- Sets a mower's cutting height by hand: nine positions, 40° apart, over 320°. Datum: the deck it stands on.
- It also carries the cutting unit, 8 N, which hangs from a screw of 45 mm lead. The load rests on a fixed collar, 1 mm above the deck, with a 12.9 mm bore.
- The screw's end rises from 1 to 10 mm: 8 × 11 mm, two flats and one cut corner, bored for a 3.5 mm screw.
- A 5 mm ball on a 19.5 mm radius is sprung upward with about 6.6 N and stands 2 mm proud.
- A stop on the deck, 20° wide and 4 mm high, lies between 12.5 and 16.5 mm radius.
- Angles, anticlockwise from above: the ball lies at 180° and the stop's middle at 90°. At the greatest height the screw's cut corner is at 45°, and the scale on the deck has its mark for that height at 0°. A turn to the left raises the cutting unit.
- Room: 22.5 mm radius, 20 mm high.
- Outdoors under a lid, used with wet hands. 20,000 a year.

The screw's lead is so coarse that the hanging weight tries to turn the knob, with 8 × 45 / 2π = 57 N mm. The detent has to beat that. Nine notches in the lower rim have 45° flanks, so the ball holds about 6.6 × 19.5 = 129 N mm.

It is moulded in ASA, which stands the outdoors and takes a bright colour. The body is a cup of 21 mm radius and 15 mm height, with eighteen half-round ridges for wet fingers and a pointer groove on top.

Inside, a hub about 17 mm across rests on the collar and bridges its bore. Its socket copies the cut corner of the screw's end, so the pointer can only go on right. A lug 20° wide meets the stop on the deck: together they take 40° of the circle and leave the 320°.

The part in build123d (millimetres):

```python
"""Knob, as it stands at the greatest height; the deck is at z = 208. Its hub carries the cutting unit on the deck's collar; its rim has a notch for the detent ball at each of the nine heights."""

import math
from build123d import *

DISC_X = -155
CUT_LOW = 20
CUT_HIGH = 60
CUT_HEIGHT = 60
KNOB_DECK = 208
LEAD = 45
KNOB_R = 21
KNOB_TOP = 224
KNOB_RANGE = [(h - CUT_HEIGHT) * 360 / LEAD for h in (CUT_LOW, CUT_HIGH)]


def tan(degrees):
    return math.tan(math.radians(degrees))


def polar(r, degrees):
    return r * math.cos(math.radians(degrees)), r * math.sin(math.radians(degrees))


def corner_arcs(corners, z, inset):
    """Start, middle and end of each corner (x, y, radius) of an outline that is moved inward by inset."""
    spots = [Vector(c[0], c[1], z) for c in corners]
    way = math.copysign(1, sum(a.X * b.Y - b.X * a.Y for a, b in zip(spots, spots[1:] + spots[:1])))
    arcs = []
    for k, corner in enumerate(corners):
        a, b = (spots[k] - spots[k - 1]).normalized(), (spots[(k + 1) % len(spots)] - spots[k]).normalized()
        mitre = Vector(-a.Y - b.Y, a.X + b.X) * (way / (1 + a.dot(b)))
        convex, tip = math.copysign(1, a.cross(b).Z * way), spots[k] + mitre * inset
        r = max(corner[2] - convex * inset, 0.3) if len(corner) > 2 and corner[2] else 0
        run = r * math.sqrt(max(1 - a.dot(b), 0) / (1 + a.dot(b)))
        arcs.append((tip - a * run, tip + mitre * (convex * r * (1 - 1 / mitre.length)), tip + b * run))
    return arcs


def outline(corners, z=0, inset=0):
    arcs, edges = corner_arcs(corners, z, inset), []
    for (start, middle, end), after in zip(arcs, arcs[1:] + arcs[:1]):
        edges += [Edge.make_three_point_arc(start, middle, end)] if (end - start).length > 1e-6 else []
        edges.append(Edge.make_line(end, after[0]))
    return Wire(edges)


def between(near, far):
    """A solid of planes and cones between two like outlines, each (corners, z, inset)."""
    first, last, faces = corner_arcs(*near), corner_arcs(*far), [Face(outline(*near)), Face(outline(*far))]
    for a, b, next_a, next_b in zip(first, last, first[1:] + first[:1], last[1:] + last[:1]):
        faces.append(Face(Wire.make_polygon([a[2], next_a[0], next_b[0], b[2]])))
        if (a[2] - a[0]).length > 1e-6:
            arcs = [Edge.make_three_point_arc(*arc) for arc in (a, b)]
            if (arcs[0].arc_center - arcs[1].arc_center).cross(Vector(0, 0, 1)).length < 1e-6:
                faces.append(Face.revolve(Edge.make_line(a[0], b[0]), math.degrees(arcs[0].length / arcs[0].radius), Axis(arcs[0].arc_center, (a[1] - a[0]).cross(a[2] - a[1]))))
            else:
                faces.append(Face.make_surface_from_curves(*arcs))
    return Solid(Shell(faces)).fix()


def block(corners, z0, z1, draft=1.0, inset=0, edge=0):
    """The outline at z0, drawn to z1 and narrowing by the draft (widening, if that is negative); edge rounds the far end."""
    solid = between((corners, z0, inset), (corners, z1, inset + abs(z1 - z0) * tan(draft)))
    return solid.fillet(edge, solid.edges().filter_by(lambda e: abs((e @ 0).Z - z1) + abs((e @ 1).Z - z1) < 1e-4)) if edge else solid


def peg(at, d, z0, z1, draft=1.0):
    """A round boss or core pin, d across at z0."""
    plane, far = Plane((at[0], at[1], z0), z_dir=(0, 0, z1 - z0)), d / 2 - abs(z1 - z0) * tan(draft)
    return Solid.make_cone(d / 2, far, abs(z1 - z0), plane) if draft else Solid.make_cylinder(d / 2, abs(z1 - z0), plane)


def turned(profile, at=(0, 0)):
    """The profile (r, z, radius) revolved about an upright axis."""
    return Pos(at[0], at[1]) * Solid.revolve(Face(Plane.XZ.location * outline(profile)), 360, Axis.Z)


def knob_drive(play, z0, z1):
    """The screw's upper end: two flats and a cut corner, so that the knob fits one way only."""
    return block([(-4, -5.5, 2), (4, -5.5, 2), (4, 1.5, 1), (0, 5.5, 1), (-4, 5.5, 2)], z0, z1, 0.5, -play / 2)


def knob_stop(z0, z1, way):
    """The end stop on the deck (way -1) or the lug in the knob (way 1): each takes half of the angle that the knob can't reach."""
    half = (360 - KNOB_RANGE[1] + KNOB_RANGE[0]) / 4
    middle = 90 if way < 0 else 90 - KNOB_RANGE[1] - 2 * half
    inner, outer = (12.5, 16.5) if way < 0 else (12.5, 18.5)
    return Pos(DISC_X if way < 0 else 0, 0) * block([polar(inner, middle - half), polar(outer, middle - half), polar(outer, middle + half), polar(inner, middle + half)], z0, z1, 0.5)


low, top = KNOB_DECK + 1, KNOB_TOP
with BuildPart() as knob:
    add(turned([(0, low), (KNOB_R, low), (KNOB_R - 0.4, top, 1.5), (0, top)]))
    with PolarLocations(0, 18, 10):
        add(peg((KNOB_R - 0.4, 0), 2.6, low, top - 2.5, 2))  # grip
    add([peg((0, 0), 2 * KNOB_R - 6, low, top - 2.4) - peg((0, 0), 17.4, top, low - 1), knob_drive(0.15, low, top - 6), peg((0, 0), 9, top, top - 3.6, 3), peg((0, 0), 3.9, top - 6, top - 3, -1)], mode=Mode.SUBTRACT)
    add(knob_stop(top - 2, low + 0.3, 1))
    notch = Plane.YZ.location * block([(-2.6, low - 0.5), (2.6, low - 0.5), (0, low + 2.1, 0.8)], 16.5, 23, 0)
    with PolarLocations(0, 9):
        add(Rot(0, 0, 180) * notch, mode=Mode.SUBTRACT)
    add(block([(8, -2), (KNOB_R - 3, -0.4), (KNOB_R - 3, 0.4), (8, 2)], top, top - 0.6, 10), mode=Mode.SUBTRACT)  # pointer

result = knob.part
```
